Signal lights shine through openings in the rounded corners of a vehicle's end covers, and each opening needs a light-passing pane behind it. Inside, the corner has a radius of 231 mm in level section, and its axis leans inward by 3.4 degrees toward the top. Measured along that inner face, the opening is 68 mm long and 25 mm high. A light module with a face of 16 x 24 mm will be fixed to the pane's back. Toward the vehicle's middle the pane may reach at most 5 mm past the opening, because the body shell begins there and the cover must draw straight off. The pane sees indoor use and occasional knocks from outside. 1,200 panes a year are needed.

A flat pane would stand off the corner: over 76 mm, a 231 mm radius bows by 76² / (8 x 231) = 3.1 mm. The pane is therefore curved. It is a plain rectangle of 2 mm acrylic, warmed and bent over a form, which needs only a simple tool.

Its outer radius is 230.55 mm, 0.45 mm less than the cover's. The lean uses up most of that: square to the leaning axis, the cover's inner face lies only 230.63 to 230.73 mm out along the pane. A bond line of 0.1 to 0.2 mm is left for adhesive. It spans 19 degrees, about 76 mm of arc. That laps the opening by about 5 mm at the outer end and 4 mm at the end next to the shell, inside the 5 mm allowed. Above and below it laps by 3 mm, so it is 31 mm high. It is lined up with the opening's long edges as it is bonded: set square to the leaning corner instead, it would run 1.8 mm out of line from one end of the opening to the other and thin these laps.

The laps carry the adhesive, and a knock from outside presses the pane inward against that bond alone. The pane has no holes or steps to start a crack. Rough cut edges still could, so they are smoothed before the pane is bent. The light module sits on the smooth inner face.

CAD program (CadQuery, mm):

```python
"""Lamp lens."""

import cadquery as cq

BODY_R = 235
WALL = 4
LAMP_H = 25
PANE_T, PANE_R = 2, BODY_R - WALL - 0.45
LENS_ARC = (35, 54)
LENS_LAP = 3
arc = LENS_ARC
height = LAMP_H + 2 * LENS_LAP

result = (
    cq.Workplane("XZ")
    .moveTo(PANE_R - PANE_T / 2, 0)
    .rect(PANE_T, height)
    .revolve(arc[1] - arc[0], (0, 0, 0), (0, 1, 0))
    .rotate((0, 0, 0), (0, 0, 1), (arc[0] - arc[1]) / 2)
)
```
